This part is the bottom of a 19-inch fibre panel: it carries 50 N of trunk cable, tied at six places behind twelve upright cassettes, and is the cassettes' lower stop. From the panel's middle (x), the rack-post face (y, forward positive) and the underside (z), it fits between walls whose inner faces are 436 mm apart and end at y = -105, with countersunk M3 clearance holes at y = -32 and -82, z = 10; the cassettes stop at y = -20 at 35 mm pitch, reach back to y = -130, and have lower pins at z = 7.5, 9.5 mm toward +x from each bay's middle, whose grommets enter 6.5 mm openings and spread to 8 mm. Their faces slide in from the front with lower edges at z = 3, their bodies start at z = 13.25, an M3 cord guide mounts at x = ±209.8, y = 8, straps are up to 13 mm wide, nothing may hang below z = 0 unloaded, and 2,000 are needed a year for dry rooms.

The cable load hangs well behind the walls, so the tray needs deep edges within little height. It is 2 mm DC01 steel, turret-punched, tapped, bent six times and powder-coated.

Side flanges 16 mm high act as beams and take the M3 screws in four turns of thread. The tie ledge is raised to z = 10.5, so its 9 mm stiffening lip can turn down and still end at z = 1.5. Round-ended reliefs 8 mm wide ease the load from ledge to flanges. Each tie place has four 15 x 3.5 mm slots in a diamond, so cables can leave to either side.

The front lip, 12.75 mm high, stops the cassettes and clears their bodies by 0.5 mm. Its arched openings are 6.5 mm wide, with 2 mm of sheet above, and run down through the bend. The front tabs, 2 mm thick, pass 1 mm under the cassette faces.

The model, in FreeCAD:

```python
"""Tray. Floor with side flanges and front tabs, lower cassette rail, slotted band, tie ledge and rear lip."""

import FreeCAD as App
import Part
from FreeCAD import Vector
from math import cos, radians, sin, tan

BODY_W = 440
SHEET_T = 2
BEND_R, CORNER_R = 1.5, 2
LIP_H = 9  # rear lip, from the ledge's top
FLANGE_H = 16
SCREW_Y, SCREW_PITCH, SCREW_Z = -57, 50, 10  # middle of the pair; height above the pan's outer face
THREAD_D = 3
RAIL_Y = -20  # the face that the cassettes stop against
BAYS, BAY_PITCH, PIN_OFFSET = 12, 35, 9.5  # the openings stand off the middle of their bays
PIN_D, LOWER_RAIL_W = 6.5, 417
FACE_H, PIN_PITCH_Z = 78, 69  # a cassette's face, and its pins about the face's middle
FACE_Z = SHEET_T + 1  # the face's lower edge, which passes over the front tabs in the end bays
LOWER_PIN_Z = FACE_Z + (FACE_H - PIN_PITCH_Z) / 2
RAIL_PAST_PIN = PIN_D / 2 + SHEET_T  # one thickness stands over each opening
LOWER_RAIL_H = LOWER_PIN_Z + RAIL_PAST_PIN
FLANGE_L, FLANGE_SLOPE, FLANGE_R = 150, 6, 8
TAB_X, TAB_L = 206, 17  # inner edge and length of each front tab's head
TAB_HOLE_D, TAB_HOLE_X, TAB_HOLE_Y = 3.5, 209.8, 8
RAIL_RELIEF_W = SHEET_T  # one thickness wide
LEDGE_RELIEF_W = 8  # wider and round-ended, since the ledge's load passes into the side flanges here
BAND_Y, BAND_ANGLE = -135, 17
LEDGE_W, LEDGE_Z, REAR_Y = 433, 10.5, -205  # the lip ends above the underside, so that the loaded ledge stays in its own two units
LONG_SLOTS, LONG_SLOT_PITCH, LONG_SLOT_L, LONG_SLOT_W = 3, 131, 122, 16
LONG_SLOT_AT = 15  # up the band
TIES, TIE_PITCH, TIE_Y = 6, 75, -182.5  # two thicknesses clear of the rear bend
TIE_RADIUS, TIE_SLOT_L, TIE_SLOT_W, TIE_HOLE_D = 11.3, 15, 3.5, 5
PAN_W = BODY_W - 2 * SHEET_T
OUTER_R = BEND_R + SHEET_T
SCREW_YS = (SCREW_Y - SCREW_PITCH / 2, SCREW_Y + SCREW_PITCH / 2)
PIN_XS = [PIN_OFFSET + (i - (BAYS - 1) / 2) * BAY_PITCH for i in range(BAYS)]
FLANGE_FRONT, FLANGE_REAR = SCREW_Y + FLANGE_L / 2, SCREW_Y - FLANGE_L / 2
FLANGE_END_H = FLANGE_H - (FLANGE_L - SCREW_PITCH) / 2 * tan(radians(FLANGE_SLOPE))
NECK_X = LOWER_RAIL_W / 2 + RAIL_RELIEF_W  # inner edge of each front tab's neck
BAND_L = (LEDGE_Z - SHEET_T) / sin(radians(BAND_ANGLE))
BAND_RUN = BAND_L * cos(radians(BAND_ANGLE))


def bent_strip(middle, normal):
    """Section of a sheet whose middle follows the points, with the bend radius at each corner."""
    half, radius = SHEET_T / 2, BEND_R + SHEET_T / 2
    stops = []
    # Up one side of the sheet and back down the other
    for path in (middle, middle[::-1]):
        ways = [(b - a).normalize() for a, b in zip(path, path[1:])]
        normals = [normal.cross(w) for w in ways]
        stops.append((path[0] + normals[0] * half,))
        for corner, u, v, m, n in zip(path[1:-1], ways, ways[1:], normals, normals[1:]):
            turn = u.getAngle(v)
            setback = radius * tan(turn / 2)
            a = corner - u * setback + m * half
            b = corner + v * setback + n * half
            top = corner + (v - u).normalize() * (radius / cos(turn / 2) - radius) + (m + n).normalize() * half
            stops.append((a, top, b))
        stops.append((path[-1] + normals[-1] * half,))
    edges = []
    for here, there in zip(stops, stops[1:] + stops[:1]):
        edges.append(Part.LineSegment(here[-1], there[0]).toShape())
        if len(there) == 3:
            edges.append(Part.Arc(*there).toShape())
    return Part.Face(Part.Wire(edges))


def slot(start, end, width, depth):
    """Round-ended slot between two end centres, extruded by the depth vector."""
    along = (end - start).normalize() * (width / 2)
    across = depth.cross(along).normalize() * (width / 2)
    edges = [
        Part.LineSegment(start - across, end - across).toShape(),
        Part.Arc(end - across, end + along, end + across).toShape(),
        Part.LineSegment(end + across, start + across).toShape(),
        Part.Arc(start + across, start - along, start - across).toShape(),
    ]
    return Part.Face(Part.Wire(edges)).extrude(depth)


mid = SHEET_T / 2
side, rail_root = PAN_W / 2 - mid, RAIL_Y - OUTER_R
band = App.Placement(Vector(0, BAND_Y, mid), App.Rotation(Vector(1, 0, 0), -BAND_ANGLE))

# Floor and side flanges
outline = [
    (FLANGE_REAR, 0),
    (FLANGE_FRONT, 0),
    (FLANGE_FRONT, FLANGE_END_H),
    (SCREW_YS[1], FLANGE_H),
    (SCREW_YS[0], FLANGE_H),
    (FLANGE_REAR, FLANGE_END_H),
    (FLANGE_REAR, 0),
]
flange = Part.Face(Part.makePolygon([Vector(-PAN_W / 2, y, z) for y, z in outline])).extrude(Vector(PAN_W, 0, 0))
flange = flange.makeFillet(FLANGE_R, [e for e in flange.Edges if abs(e.CenterOfMass.z - FLANGE_END_H) < 0.01])
tray = bent_strip(
    [Vector(x, FLANGE_FRONT, z) for x, z in
     [(-side, FLANGE_H), (-side, mid), (side, mid), (side, FLANGE_H)]],
    Vector(0, -1, 0),
).extrude(Vector(0, -FLANGE_L, 0)).common(flange)

# Recess between the front tabs, with the rail's reliefs and the tab holes
tabs = []
for x in (-PAN_W / 2, PAN_W / 2):
    tab_w = PAN_W - 2 * TAB_X
    tab = Part.makeBox(tab_w, TAB_L, SHEET_T, Vector(x - tab_w / 2, FLANGE_FRONT - TAB_L, 0))
    tabs.append(tab.makeFillet(CORNER_R, [e for e in tab.Edges if e.BoundBox.ZLength > SHEET_T / 2]))
recess = Part.makeBox(2 * NECK_X, FLANGE_FRONT - rail_root, SHEET_T, Vector(-NECK_X, rail_root, 0)).cut(tabs)
relief_x = (LOWER_RAIL_W + RAIL_RELIEF_W) / 2
reliefs = [
    Part.makeCylinder(RAIL_RELIEF_W / 2, SHEET_T, Vector(x, rail_root, 0))
    for x in (-relief_x, relief_x)
]
tab_holes = [
    Part.makeCylinder(TAB_HOLE_D / 2, SHEET_T, Vector(x, TAB_HOLE_Y, 0))
    for x in (-TAB_HOLE_X, TAB_HOLE_X)
]
tray = tray.cut(recess).cut(reliefs + tab_holes)

# Lower rail; its arched openings run through the bend
rail = bent_strip(
    [Vector(-LOWER_RAIL_W / 2, y, z) for y, z in
     [(rail_root - SHEET_T, mid), (RAIL_Y - mid, mid), (RAIL_Y - mid, LOWER_RAIL_H)]],
    Vector(1, 0, 0),
).extrude(Vector(LOWER_RAIL_W, 0, 0))
rail = rail.makeFillet(CORNER_R, [
    e for e in rail.Edges
    if e.BoundBox.ZMin > LOWER_RAIL_H - 0.01 and e.BoundBox.YLength > SHEET_T / 2
])
openings = [
    slot(Vector(x, RAIL_Y, -LOWER_PIN_Z), Vector(x, RAIL_Y, LOWER_PIN_Z), PIN_D, Vector(0, -OUTER_R, 0))
    for x in PIN_XS
]
tray = tray.fuse(rail).removeSplitter().cut(openings)

# Band, ledge and rear lip, with a relief behind each side flange
ledge = bent_strip(
    [Vector(-LEDGE_W / 2, y, z) for y, z in
     [(FLANGE_REAR, mid), (BAND_Y, mid), (BAND_Y - BAND_RUN, LEDGE_Z - mid),
      (REAR_Y + mid, LEDGE_Z - mid), (REAR_Y + mid, LEDGE_Z - LIP_H)]],
    Vector(1, 0, 0),
).extrude(Vector(LEDGE_W, 0, 0))
relief_y = FLANGE_REAR - LEDGE_RELIEF_W / 2
ledge_reliefs = [
    slot(Vector(x - OUTER_R, relief_y, 0), Vector(x + OUTER_R, relief_y, 0), LEDGE_RELIEF_W, Vector(0, 0, LEDGE_Z))
    for x in (-PAN_W / 2, PAN_W / 2)
]
reach = (LONG_SLOT_L - LONG_SLOT_W) / 2
long_slots = Part.makeCompound([
    slot(Vector(x - reach, -LONG_SLOT_AT, -SHEET_T), Vector(x + reach, -LONG_SLOT_AT, -SHEET_T),
         LONG_SLOT_W, Vector(0, 0, 2 * SHEET_T))
    for x in [(i - (LONG_SLOTS - 1) / 2) * LONG_SLOT_PITCH for i in range(LONG_SLOTS)]
])
long_slots.Placement = band
tray = tray.fuse(ledge).removeSplitter().cut(ledge_reliefs).cut(long_slots)

# Tie patterns: four swelled slots in a diamond round a hole
tie_hole = Part.makeCylinder(TIE_HOLE_D / 2, SHEET_T)
tie_slot = Part.makeBox(
    TIE_SLOT_L, TIE_SLOT_W, SHEET_T, Vector(-TIE_SLOT_L / 2, TIE_RADIUS - TIE_SLOT_W / 2, 0)
).fuse(tie_hole.translated(Vector(0, TIE_RADIUS, 0))).removeSplitter()
tie = Part.makeCompound(
    [tie_hole] + [tie_slot.rotated(Vector(0, 0, 0), Vector(0, 0, 1), angle) for angle in (45, 135, 225, 315)]
)
ties = [
    tie.translated(Vector((i - (TIES - 1) / 2) * TIE_PITCH, TIE_Y, LEDGE_Z - SHEET_T))
    for i in range(TIES)
]
tray = tray.cut(ties)

# Tapped holes in the side flanges
threads = [
    Part.makeCylinder(THREAD_D / 2, PAN_W, Vector(-PAN_W / 2, y, SCREW_Z), Vector(1, 0, 0))
    for y in SCREW_YS
]
tray = tray.cut(threads)

result = tray.removeSplitter()
Part.show(result)
```
